Beside the left track of a stair-climbing truck, two sprung wheel rockers swing on M10 pivot screws 310 mm apart, and this part ties the two pivots together and holds the pins that limit the swing. It is clamped at both pivots between the flat end of an 18 mm steel bar and the pivot's sleeve. Each stop pin, 8 mm in diameter, stands outward 3.4 mm toward the drive end from its pivot and 25.5 mm below it, taking the rocker spring's torque, 1.1 N m with the rocker level and 1.8 N m at the far end of its swing, and knocks when a wheel drops off a step. The track's edge runs 4 mm inside the clamping face; 300 a year, outdoors.

A small plate on each pivot could turn about its single screw whenever a rocker hit its stop. One plate across both pivots cannot, because each screw holds the other end at a lever of 310 mm.

The spring's load is small: its straight leg presses on the pin at a lever of 14.4 mm, so 1.8 N m is 125 N on a pin. Knocks and handling set the sheet, which is 2.5 mm S355. It is laser cut and stays flat, so it keeps its 4 mm from the track.

Between the pivots it is a strip 32 mm high. At each pivot an ear reaches down to 9 mm below the stop pin's centre, so the pin has metal all round it. The corners are rounded by 10 to 20 mm.

The pivot holes are 10.5 mm for the M10 screws. The pins' holes are 8.2 mm, and the pins are welded in from behind, which keeps the rocker's side clear of weld.

CAD program (CadQuery, mm):

```python
"""Outer plate.

X runs from the drive shaft toward the handle and Y up from the floor, so the pivots lie at (340, 82) and (650, 82).
Z points to the track: z = 0 is the rocker's side.
"""

import math
import cadquery as cq

CLEAR = {3: 3.2, 4: 4.5, 5: 5.5, 6: 6.6, 8: 9, 10: 10.5}
ROCKER_Y, ROCKER_Z, ROCKER_DROP, ROCKER_SWING = (340, 650), 82, 30, (-35, 20)
OUTER_T = 2.5
SIDE_WHEEL_SPAN = 156
ROCKER_ARM_R = 13
STOP_D = 8


def polar(r, angle, about=(0, 0)):
    return about[0] + r * math.cos(math.radians(angle)), about[1] + r * math.sin(math.radians(angle))


ARM_ANGLE = math.degrees(math.atan2(ROCKER_DROP, SIDE_WHEEL_SPAN / 2))
STOP_R = (ROCKER_ARM_R + STOP_D / 2) / math.cos(math.radians(ARM_ANGLE + (ROCKER_SWING[1] - ROCKER_SWING[0]) / 2))
STOP_ANGLE = sum(ROCKER_SWING) / 2 - 90

ROCKER_STOPS = [polar(STOP_R, STOP_ANGLE, (y, ROCKER_Z)) for y in ROCKER_Y]
EAR_Z = ROCKER_STOPS[0][1] - 9

front, rear = ROCKER_Y

result = (
    cq.Workplane("XY")
    .polyline([
        (front - 18, EAR_Z), (front + 14, EAR_Z), (front + 40, ROCKER_Z - 14), (rear - 40, ROCKER_Z - 14),
        (rear - 14, EAR_Z), (rear + 18, EAR_Z), (rear + 18, ROCKER_Z + 18), (front - 18, ROCKER_Z + 18),
    ])
    .close()
    .extrude(OUTER_T)
    .edges("|Z").edges("<<Y[1]").fillet(20)
    .edges("|Z").edges("<Y").fillet(10)
    .edges("|Z").edges(">Y").fillet(16)
    .faces(">Z").workplane(origin=(0, 0, 0))
    .pushPoints([(y, ROCKER_Z) for y in ROCKER_Y])
    .hole(CLEAR[10])
    .pushPoints(ROCKER_STOPS)
    .hole(STOP_D + 0.2)
)
```
